In a robot's upper arm, one side plate takes the shoulder-lift torque from a servo's horn, 7.5 Nm continuous and 12 Nm peak. All positions are from the lift axis, down the arm. The horn is 30 mm across, with four M3 threads on a 22 mm circle at 45° and two 3 mm dowels on the same circle, level with the axis; their spacing varies from servo to servo. At 123.5 mm a bearing block has two M3 threads 12 mm apart. At 73 mm a second servo is held by two M3 screws, 13.8 mm to one side and 6.2 mm to the other. An arm cover is screwed on at four points, ±14 by ±14 mm about the axis. The cover's round inside leaves 60 mm of width. Weight counts, as the arm must lift itself. We make 60 robots a year, with two such plates each.

Everything lies in one plane, so this is a flat plate, laser cut from 3.04 mm 6061-T6. Only the holes that need accuracy or thread go to the mill.

The dowels carry the torque: 12 Nm over 22 mm is 545 N each, or 59 MPa on the edge of the hole. One sits in a reamed 3.02 mm hole. The other sits in a milled slot 4 mm long and 3.02 mm wide, which stops rotation but leaves the dowels' spacing free. Four 3.4 mm holes pass the clamping screws.

The head is a 48 mm disc, wide enough for the cover's four M3 threads outside the horn. Below it the plate is 36 mm wide and tapers to 20 mm at the bearing block. It has a window of 14 by 28 mm at 46 mm. The weakest section lies across the two screw holes at the bearing block, with 186 mm³; even the full 12 Nm would bend it with only 65 MPa.

The model, in build123d:

```python
"""Arm horn plate."""

import math
from collections import namedtuple
from build123d import *

SHEET = 3.04
CLEAR = {2: 2.4, 2.5: 2.9, 3: 3.4, 4: 4.5, 5: 5.5, 6: 6.6, 8: 9, 2.2: 2.6, 2.9: 3.3}  # clearance holes
UPPER_ARM, FOREARM = 188, 200
ARM_FRONT_SCREWS = [(x, z) for x in (-14, 14) for z in (-14, 14)]
PALM_NECK = 21.5
Servo = namedtuple("Servo", "w nose tail h horn circle horn_m sides af sockets")
ROUND = Servo(55, 27.5, 27.5, 42, 30, 22, 3, (), 0, (22,))
MEDIUM = Servo(28, 11, 35, 34, 20, 14, 2.5, (11, 31), 6, (12, 25))
SMALL = Servo(20, 10, 24, 26, 16, 0, 0, (9, 19), 5, (-4,))
HORN_DOWEL = (3, 8)
DOWEL_SLOT = 4  # length of the slot that takes a horn's second dowel
Bearing = namedtuple("Bearing", "d D b inner flange lip")
B6806, B6805, B6803, B6802 = Bearing(30, 42, 7, 33.8, 45, 1.5), Bearing(25, 37, 7, 28.8, 40, 1.5), Bearing(17, 26, 5, 19.8, 28, 1.1), Bearing(15, 24, 5, 17.8, 26, 1.1)
Drive = namedtuple("Drive", "bearing length out flange_d flange_t bore holes hole_d module teeth pinion face gap key groove servo")
SWING = Drive(B6806, 44, 54, 52, 6, 18, (19, 6.5), 4, 1.25, 58, 38, 8, 11, 4, (28.6, 1.5), ROUND)
PAN = Drive(B6805, 44, 77, 44, 6, 16, (6, 17), 3, 1.25, 58, 38, 8, 11, 4, (23.9, 1.2), ROUND)
TWIST = Drive(B6803, 12, 19.5, 43, 5, 11, (11, 6.5), 3, 0.8, 45, 17, 8, 3, 3, (16.2, 1), MEDIUM)
WRIST = Drive(B6802, 12, 19.5, 40.5, 5, 9, (), 3, 1, 27, 17, 8, 3, 3, (14.3, 1), SMALL)
SEAT_PLAY = 0.02  # the dowels' hole and slot are this much wider than a dowel
REACH = {SWING: 63, PAN: 51, TWIST: 51}  # flange to the axis of the next servo
SERVO_FACE = {TWIST: 27.5, WRIST: 21.5}
TWIST_Z, WRIST_Z = -UPPER_ARM + REACH[TWIST] + TWIST.out, -FOREARM + PALM_NECK + WRIST.out  # upper faces of the bearing blocks
BLOCK_SIDE, BLOCK_HOLES, LINK_W, ARM_WINDOW = 20, (-6, 6), 36, (14, 28, 14, (0, -46))
CUT = Mode.SUBTRACT
Z = Vector(0, 0, 1)


def circle_of(d, count=4, first=45):
    return [(d / 2 * math.cos(a := math.radians(first + 360 * k / count)), d / 2 * math.sin(a)) for k in range(count)]


def symmetric(half):
    """A whole outline from its right half, which runs upward."""
    return half + [(-x, y) for x, y in reversed(half) if x]


def outline(points, radius=0, grow=0):
    """A polygon with rounded corners, grown all round."""
    if sum(a[0] * b[1] - b[0] * a[1] for a, b in zip(points, points[1:] + points[:1])) < 0:
        points = points[::-1]
    spots = [Vector(*p) for p in points]
    ways = [(b - a).normalized().cross(Z) for a, b in zip(spots, spots[1:] + spots[:1])]
    with BuildSketch() as sketch:
        Polygon(*[tuple(p + (m + n) * grow / (1 + m.dot(n)))[:2] for p, m, n in zip(spots, ways[-1:] + ways, ways)], align=None)
        if radius:
            fillet(sketch.vertices(), radius)
    return sketch.face()


def oblong(w, h, radius=0, at=(0, 0)):
    with BuildSketch() as sketch, Locations(at):
        if radius >= min(w, h) / 2:
            SlotOverall(max(w, h), min(w, h), rotation=90 * (h > w))
        else:
            RectangleRounded(w, h, radius) if radius else Rectangle(w, h)
    return sketch.face()


def plate(shape, thickness, holes=(), windows=()):
    """A flat piece on z = 0; holes are (diameter, points). A hole at a thread's size is tapped."""
    with BuildPart() as part:
        with BuildSketch():
            add(shape)
            for window in windows:
                add(window, mode=CUT)
            for d, points in holes:
                with Locations(points):
                    Circle(d / 2, mode=CUT)
        extrude(amount=thickness)
    return part.part


def centres(drive):
    return drive.module * (drive.teeth + drive.pinion) / 2


HORN_DOWELS, DOWEL_SEAT = circle_of(ROUND.circle, 2, 0), HORN_DOWEL[0] + SEAT_PLAY


def horn_holes(servo, dowels=HORN_DOWELS[:1]):
    return [(CLEAR[servo.horn_m], circle_of(servo.circle))] + [(DOWEL_SEAT, dowels)] * (servo is ROUND)


def dowel_slot():
    """The first dowel locates a link in its round hole. The second only clocks it, between the flanks of this slot, so their distance is free."""
    return oblong(DOWEL_SLOT, DOWEL_SEAT, DOWEL_SEAT, HORN_DOWELS[1])


TWIST_SIDES, WRIST_SIDES = ([(centres(drive) - y, z + SERVO_FACE[drive] + drive.servo.h / 2) for y in drive.servo.sides] for drive, z in ((TWIST, TWIST_Z), (WRIST, WRIST_Z)))
block_z = TWIST_Z
holes = horn_holes(ROUND) + [(CLEAR[3], TWIST_SIDES), (3, ARM_FRONT_SCREWS)]
windows = [oblong(*ARM_WINDOW), dowel_slot()]
head = 24

end, half = block_z - TWIST.length, LINK_W / 2
with BuildSketch() as shape:
    add(outline(symmetric([(BLOCK_SIDE / 2, end), (half, end + 40), (half, 0)])))
    Circle(head)

result = plate(shape.face(), SHEET, holes + [(CLEAR[3], [(x, block_z - TWIST.length / 2) for x in BLOCK_HOLES])], windows)
```
